Fixed foot of a floor-mounted bending robot; 400 a year. Datum: swing axis at floor level, x to the rear, z up; mm.

- Floor: four M20 anchors, 480 square.
- Gear carrier: Ø260, face z 124; twelve M14 on Ø200 from 15°, screwed from below; 10 mm dowel at x 78.
- Cable tube: Ø82 press seat under that face.
- Turning above: gear case from z 134 within radius 171, and from z 146 out to radius 174; turret from z 148 out to radius 190; stop tongue from z 143 out to radius 297, its screw heads from z 133 out to radius 232; zero mark on +y.
- Sliding stop: foot x 310–344 from z 116, nose inward to x 270 above z 137; with buffers 56 long, travel ±76 in y; 85 kN on either end.
- Lid: z 163; M5 at (354, ±35), (354, ±104), (334, ±112).
- Connector box: face x 365; M6 at y ±113, z 19 and 137; earth M6 at y −70, z 106.
- Cable clamp: downward face z 92; M6 at x 158, y ±34.
- Cable channel from the connector box: y ±64, z 20–96 where a foam seal is pressed in, at x 253–273.
- Grease drain M12 × 1.5 on −y, from radius 49 at the carrier.
- Overturning 10 kN m; twist 4.9 kN m from the drive, and 25 kN m when the sliding stop takes its 85 kN.

The stop's 85 kN settles the material: the track's end walls must yield rather than crack, so the base is of ductile iron, not grey. Sand casting gives the dome, the cable channel and the stop's housing in one piece over a single core.

A dome spreads the overturning moment from the carrier to a square plate. On the diagonal, that pulls one anchor with at most 10 000 / 0.679 = 15 kN. The stop's 85 kN act about 0.29 m from the swing axis and twist the base with 25 kN m, so each anchor, 0.339 m out, must also bear 25 / (4 × 0.339) = 18 kN sideways. Only four corner feet touch the floor, so the plate's underside is milled only there.

The deck is 26 mm thick between screw heads and carrier. The carrier sits in a recess 8 mm deep that centres it. The dowel gets a radial slot, so it clocks the carrier without fighting that fit.

The stop's track is milled from above, with a wider window over it for the nose. Rear face, clamp boss and drain are drilled in jigs. The drain runs in from the side and meets an upright 6 mm hole outside the cable tube. Paint covers all but the machined faces.

The part in build123d (millimetres):

```python
"""Base."""

import math
from functools import cache
from typing import NamedTuple
from build123d import *

DRAFT = 1.5
STOCK = 3
LEAD_IN = 0.8
PIN_PLAY, PIN_SLACK = 0.05, 1  # a dowel's slot is so much over that size across, and each way along
CENTRE = (0, 0)
PITCH = {3: 0.5, 4: 0.7, 5: 0.8, 6: 1, 8: 1.25, 10: 1.5, 12: 1.75, 14: 2, 16: 1.5}  # M16 is the fine thread of glands and sockets
PLUG_PITCH = 1.5  # the grease ports are M12 x 1.5, for flush DIN 906 plugs, which draw tight on their 1:16 taper
CLEARANCE = {3: 3.4, 4: 4.5, 5: 5.5, 6: 6.6, 8: 9, 10: 11, 12: 13.5, 14: 15.5, 16: 17.5}
COUNTERBORE = {4: 8, 5: 10, 6: 11, 8: 15, 10: 18, 12: 20, 14: 24}
DRILL_POINT = 140
TURN_TO = {"+X": Rot(0, 90, 0), "-X": Rot(0, -90, 0), "+Y": Rot(-90, 0, 0), "-Y": Rot(90, 0, 0), "+Z": Rot(0, 0, 0), "-Z": Rot(180, 0, 0)}


class Holes(NamedTuple):
    name: str
    side: str
    level: float
    spots: list
    d: float
    depth: float
    kind: str = "drill"  # or "tap", "tap through", "ream"
    sink: tuple = None  # counterbore: diameter, depth
    above: float = 0  # metal that may stand over the level
    lean: float = 0  # degrees about y, for a hole that is drilled in a jig
    fine: float = 0  # the pitch of a fine thread, which is tapped in a jig


class Seat(NamedTuple):
    name: str
    side: str
    top: float
    floor: float
    centre: tuple
    d: float
    hole: float = 0  # diameter that is open already
    lead_in: float = 0


class Pocket(NamedTuple):
    name: str
    side: str
    top: float
    floor: float
    corners: list
    radius: float


def sign(side):
    return 1 if side[0] == "+" else -1


def point(side, level, spot=CENTRE):
    place = list(spot)
    place.insert("XYZ".index(side[-1]), level)
    return Vector(*place)


def seated(side, level, spot=CENTRE, turn=0):
    """A place on a face, with z pointing out of it."""
    return Pos(point(side, level, spot)) * TURN_TO[side] * Rot(0, 0, turn)


def mouth_of(holes, spot):
    return Pos(point(holes.side, holes.level, spot)) * Rot(0, holes.lean, 0) * TURN_TO[holes.side]


def across(axis, level):
    """The sketch plane square to an axis."""
    return {"X": Plane.YZ.offset(level), "Y": Plane.XZ.offset(-level), "Z": Plane.XY.offset(level)}[axis[-1]]


def polar(radius, angle, centre=CENTRE):
    return centre[0] + radius * math.cos(math.radians(angle)), centre[1] + radius * math.sin(math.radians(angle))


def bolt_circle(d, count, first=0, centre=CENTRE, skip=()):
    return [polar(d / 2, first + k * 360 / count, centre) for k in range(count) if k not in skip]


def oblong(u0, u1, v0, v1):
    return [(u0, v0), (u1, v0), (u1, v1), (u0, v1)]


def mirrored(half):
    """An outline that is symmetric about its first axis, from its upper half."""
    return [(u, -v) for u, v in half if v] + half[::-1]


def outline(corners, radius=0):
    """A sketch through corners; a corner's third number is its own radius."""
    flat = [c[:2] for c in corners]
    area = sum(a[0] * b[1] - a[1] * b[0] for a, b in zip(flat, flat[1:] + flat[:1]))
    with BuildSketch() as sketch:
        Polygon(*(flat if area > 0 else flat[::-1]), align=None)
        for u, v, *own in corners:
            if r := own[0] if own else radius:
                fillet(sketch.vertices().sort_by_distance((u, v, 0))[0], r)
    return sketch.sketch


def prism(axis, start, end, corners, radius=0, taper=0):
    """An outline extruded along an axis, drawn in by taper toward the end."""
    with BuildPart() as part:
        extrude(across(axis, start) * outline(corners, radius), amount=abs(end - start), dir=point(axis, math.copysign(1, end - start)), taper=taper)
    return part.part


def turned(profile, axis="Z", centre=CENTRE):
    """A profile of (radius, level) points revolved about an axis."""
    with BuildPart() as part:
        revolve(Plane.XZ * outline(profile), Axis.Z)
    return seated("+" + axis[-1], 0, centre) * part.part


def boss(axis, start, end, centre, d, taper=DRAFT):
    """A round of diameter d at start, drawn in by taper toward the end."""
    return turned([(0, start), (d / 2, start), (d / 2 - abs(end - start) * math.tan(math.radians(taper)), end), (0, end)], axis, centre)


def pitch_of(holes):
    return holes.fine or PITCH.get(holes.d, 0)


def tap_drill(holes):
    return round(holes.d - pitch_of(holes) + 0.001, 1)


def drill_depth(holes):
    """How deep the drill's full diameter goes."""
    return holes.depth + {"tap": 3 * pitch_of(holes), "ream": 2}.get(holes.kind, 0)


def removed(cut):
    """The solids that a machined feature takes away."""
    if isinstance(cut, Pocket):
        return [prism(cut.side, cut.floor, cut.top, cut.corners, cut.radius)]
    if isinstance(cut, Seat):
        r, mouth = cut.d / 2, cut.top - sign(cut.side) * cut.lead_in
        wall = [(r, mouth), (r + cut.lead_in, cut.top)] if cut.lead_in else [(r, cut.top)]
        return [turned([(0, cut.floor), (r, cut.floor), *wall, (0, cut.top)], cut.side, cut.centre)]
    r, deep = cut.d / 2, drill_depth(cut)
    pilot = {"tap": tap_drill(cut) / 2, "ream": r - 0.1}.get(cut.kind, r)
    mouth = [(cut.sink[0] / 2, cut.above), (cut.sink[0] / 2, -cut.sink[1]), (r, -cut.sink[1])] if cut.sink else [(r, cut.above)]
    foot = [(r, -cut.depth)] + ([(pilot, -cut.depth), (pilot, -deep)] if deep > cut.depth else [])
    tool = turned([(0, cut.above), *mouth, *foot, (0, -deep - pilot / math.tan(math.radians(DRILL_POINT / 2)))])
    return [mouth_of(cut, spot) * tool for spot in cut.spots]


def machine(cuts):
    """Cuts the features from the part that is being built."""
    add([solid for cut in cuts for solid in removed(cut)], mode=Mode.SUBTRACT)


def tapped(name, side, level, spots, d, depth):
    return Holes(name, side, level, spots, d, depth, "tap")


def screw_holes(name, side, level, spots, d, depth, sunk=0, above=0):
    """Clearance holes for screws of size d, whose heads are sunk by so much."""
    return Holes(name, side, level, spots, CLEARANCE[d], depth, sink=(COUNTERBORE[d], sunk) if sunk else None, above=above)


def zero_mark(side, level, spot):
    """It lines up with its fellow across the joint when the axis stands at zero, and so finds the motor's turn; the encoder gives the rest"""
    return Holes("zero mark", side, level, [spot], 4, 4, above=1)


def slot(a, b, width):
    """Corners of a slot with round ends at a and b."""
    angle = math.degrees(math.atan2(b[1] - a[1], b[0] - a[0]))
    return [(*polar(width / math.sqrt(2), angle + turn, end), width / 2 - 0.5) for end, turn in ((a, 135), (a, 225), (b, 315), (b, 45))]


def pin_slot(side, level, spot, d, depth, angle=0):
    """The seat of a dowel that only clocks a piece. It points away from the spigot or dowel that places the piece, and so takes up the error in their distance."""
    corners = slot(polar(-PIN_SLACK, angle, spot), polar(PIN_SLACK, angle, spot), d + PIN_PLAY)
    return Pocket("dowel's slot", side, level, level - sign(side) * depth, corners, corners[0][2])


class Reducer(NamedTuple):
    """A cycloidal reducer, in its own levels: its carrier's face is z = 0 and the rest lies below. On this base it stands the other way up, with the rest above."""
    name: str
    ratio: float
    length: float
    flange: tuple  # diameter, from, to
    body: tuple
    carrier: float
    bore: float
    case_screws: tuple  # circle, count, first angle, size
    carrier_screws: tuple
    grams: int


REDUCER_1 = Reducer("hollow cycloidal reducer 200C, 1960 N m, ratio 34.86", 34.86, 91, (347, -58, -22), (300, -91, -16), 260, 106, (324, 16, 11.25, 12), (200, 12, 15, 14), 55600)


def spots_of(screws, centre=CENTRE, skip=()):
    return bolt_circle(*screws[:3], centre, skip)


def dowel(unit):
    """Diameter and length of the pin that clocks a carrier, and how far it stands from the axis."""
    return (10, 20, 0.3 * unit.carrier) if unit.carrier > 140 else (6, 12, 0.3 * unit.carrier)


def dowel_slot(side, level, unit, centre=CENTRE):
    d, length, radius = dowel(unit)
    return pin_slot(side, level, polar(radius, 0, centre), d, length / 2 + 1)


def saddle_feet(d):
    return d / 2 + 13, -d / 2 - 13


PLATE, PLATE_CORNER, FOOT, FOOT_HIGH, PLATE_TOP, PAD_TOP = 552, 42, 110, 6, 30, 36
ANCHORS = oblong(-240, 240, -240, 240)  # for M20 anchor bolts on a 480 square
DOME = [(250, PLATE_TOP - 2), (240, 66, 120), (212, 108, 120), (184, 128), (183, 143), (175, 143), (174, 132)]
DOME_ROOM = [(226, -1), (224, 34), (214, 66, 80), (188, 98, 30)]
DECK_UNDER, CARRIER_1_Z, DECK_TOP = 98, 124, 132
BOX_END, BOX_HALF, BOX_NECK, BOX_SHELF, BOX_TOP = 365, 125, 82, 120, 163
BOX_PLAN = mirrored([(120, BOX_NECK), (272, BOX_NECK), (316, BOX_HALF), (BOX_END + STOCK, BOX_HALF)])
DOG_FLOOR = 116
DOG_SLOT_FLOOR = 136
DOG_X = (310, 344)
DOG_TRAVEL = 76
DOG_FOOT = 36
DOG_BUFFER = 10
DOG_TRACK = DOG_TRAVEL + DOG_FOOT / 2 + DOG_BUFFER
LID_SCREWS = [(x, way * y) for way in (1, -1) for x, y in ((354, 104), (354, 35), (334, 112))]
BOX_SCREWS, BASE_EARTH = oblong(-113, 113, 19, 137), (-70, 106)
TUBE_1_SEAT = 82
TRUNK_SADDLE, BASE_SADDLE_X, BASE_SADDLE_Z = 42, 158, 92
CHANNEL_HALF, CHANNEL_Z = 64, (20, 96)
DRAIN_AT, DRAIN_Y, DRAIN_R = (0, 114), -172, 49  # the way from the plug to the gear case
DRAIN_SCALLOP = [(-24, 40), (-17, -8, 14), (17, -8, 14), (24, 40)]  # about the plug
BASE_SADDLE_SCREWS = [(BASE_SADDLE_X, y) for y in saddle_feet(TRUNK_SADDLE)]
BASE_CUTS = [
    *(Pocket("foot", "-Z", -STOCK, 0, oblong(x - 75 + x / 12, x + 75 + x / 12, y - 75 + y / 12, y + 75 + y / 12), 11) for x, y in [(0.92 * x, 0.92 * y) for x, y in ANCHORS]),
    Seat("screw seat", "-Z", DECK_UNDER - STOCK, DECK_UNDER, CENTRE, 240, 74),
    screw_holes("carrier screws", "-Z", DECK_UNDER, spots_of(REDUCER_1.carrier_screws), 14, CARRIER_1_Z - DECK_UNDER + 9),
    Seat("reducer seat", "+Z", DECK_TOP, CARRIER_1_Z, CENTRE, REDUCER_1.carrier, 74, LEAD_IN),
    dowel_slot("+Z", CARRIER_1_Z, REDUCER_1),
    Seat("tube seat", "+Z", CARRIER_1_Z, DECK_UNDER - 1, CENTRE, TUBE_1_SEAT, 74, LEAD_IN),
    *(Seat("anchor seat", "+Z", PAD_TOP + 1, PAD_TOP - 2, spot, 48) for spot in ANCHORS),
    *(Seat("anchor hole", "+Z", PAD_TOP - 2, -0.5, spot, 26) for spot in ANCHORS),
    Pocket("lid seat", "+Z", BOX_TOP + STOCK, BOX_TOP, oblong(255, 385, -135, 135), 11),
    Pocket("dog's window", "+Z", BOX_TOP, DOG_SLOT_FLOOR, oblong(250, DOG_X[0] + 14, -DOG_TRACK, DOG_TRACK), 6.5),
    Pocket("dog's track", "+Z", BOX_TOP, DOG_FLOOR, oblong(*DOG_X, -DOG_TRACK, DOG_TRACK), 6.5),
    tapped("lid screws", "+Z", BOX_TOP, LID_SCREWS, 5, 12),
    *(Pocket("box face", side, top, floor, oblong(BOX_END, BOX_END + 23, -142, 142), 11) for side, top, floor in (("+Z", BOX_TOP, 82), ("-Z", FOOT_HIGH - 1, 84))),
]
DRAIN_PORT = Holes("grease drain", "-Y", DRAIN_Y, [DRAIN_AT], 12, 14, "tap", above=2, fine=PLUG_PITCH)
BASE_JIG_HOLES = [
    tapped("box screws", "+X", BOX_END, BOX_SCREWS, 6, 14),
    tapped("earth screw", "+X", BOX_END, [BASE_EARTH], 6, 12),
    zero_mark("+Y", DOME[3][0] - 0.5, (0, 138)),
    tapped("saddle screws", "-Z", BASE_SADDLE_Z, BASE_SADDLE_SCREWS, 6, 12),
    DRAIN_PORT,
    Holes("grease drain", "-Y", DRAIN_Y + 14, [DRAIN_AT], tap_drill(DRAIN_PORT), -DRAIN_Y - 14 - DRAIN_R + 3.5),
    Holes("grease drain", "+Z", CARRIER_1_Z, [(DRAIN_AT[0], -DRAIN_R)], 6, CARRIER_1_Z - DRAIN_AT[1]),
]


@cache
def base_skin():
    half = PLATE / 2
    with BuildPart() as base:
        add(prism("Z", FOOT_HIGH, PLATE_TOP, oblong(-half, half, -half, half), PLATE_CORNER, DRAFT))
        for turn in range(0, 360, 90):
            add(Rot(0, 0, turn) * prism("Z", FOOT_HIGH, -STOCK, [(half - FOOT, half - FOOT, 20), (half, half - FOOT), (half, half, PLATE_CORNER), (half - FOOT, half)], taper=DRAFT))
            edge = half - (PLATE_TOP - FOOT_HIGH) * math.tan(math.radians(DRAFT))
            add(Rot(0, 0, turn) * prism("Z", PLATE_TOP, PAD_TOP, [(180, 110), (edge, 200), (edge, edge, PLATE_CORNER), (200, edge), (110, 180)], taper=20))
        revolve(Plane.XZ * outline([(0, PLATE_TOP - 2), *DOME, (0, DECK_TOP)]), Axis.Z)
        add(Pos(point("Y", DRAIN_Y, DRAIN_AT)) * Rot(-DRAFT, 0, 0) * prism("Y", 0, -70, DRAIN_SCALLOP), mode=Mode.SUBTRACT)
        add(prism("Z", FOOT_HIGH, PAD_TOP + 2, [(min(x, BOX_END - 2), y + math.copysign(7, y)) for x, y in BOX_PLAN], taper=DRAFT))
        add(prism("Z", FOOT_HIGH, BOX_SHELF, [(x + 2.2 * (x > BOX_END), y + math.copysign(2.2, y)) for x, y in BOX_PLAN], taper=1.1))
        with BuildSketch(Plane.XY.offset(BOX_SHELF)):
            add(outline(mirrored([(266, 62), (284, BOX_NECK), (318, BOX_HALF), (BOX_END + STOCK, BOX_HALF)])))
        with BuildSketch(Plane.XY.offset(BOX_TOP + STOCK)):
            add(outline(mirrored([(268, 60), (284, BOX_NECK - 4), (324, BOX_HALF - 3), (BOX_END + 2, BOX_HALF - 3)])))
        loft(ruled=True)
    return base.part


@cache
def base_room():
    with BuildPart() as room:
        revolve(Plane.XZ * outline([(0, -1), *DOME_ROOM, (136, DECK_UNDER), (126, DECK_UNDER - STOCK), (0, DECK_UNDER - STOCK)]), Axis.Z)
        add(boss("Z", DECK_UNDER - 10, DECK_TOP + 1, CENTRE, TUBE_1_SEAT - 2 * STOCK, 0))
        add(prism("Z", *CHANNEL_Z, mirrored([(150, CHANNEL_HALF), (280, CHANNEL_HALF), (322, 102), (BOX_END + 20, 102)]), 10))
        add(prism("Z", DECK_UNDER + 1, BASE_SADDLE_Z, slot(*BASE_SADDLE_SCREWS, 26), taper=5), mode=Mode.SUBTRACT)
    return room.part


with BuildPart() as base:
    add(base_skin())
    add(base_room(), mode=Mode.SUBTRACT)
    machine(BASE_CUTS + BASE_JIG_HOLES)

result = base.part
```
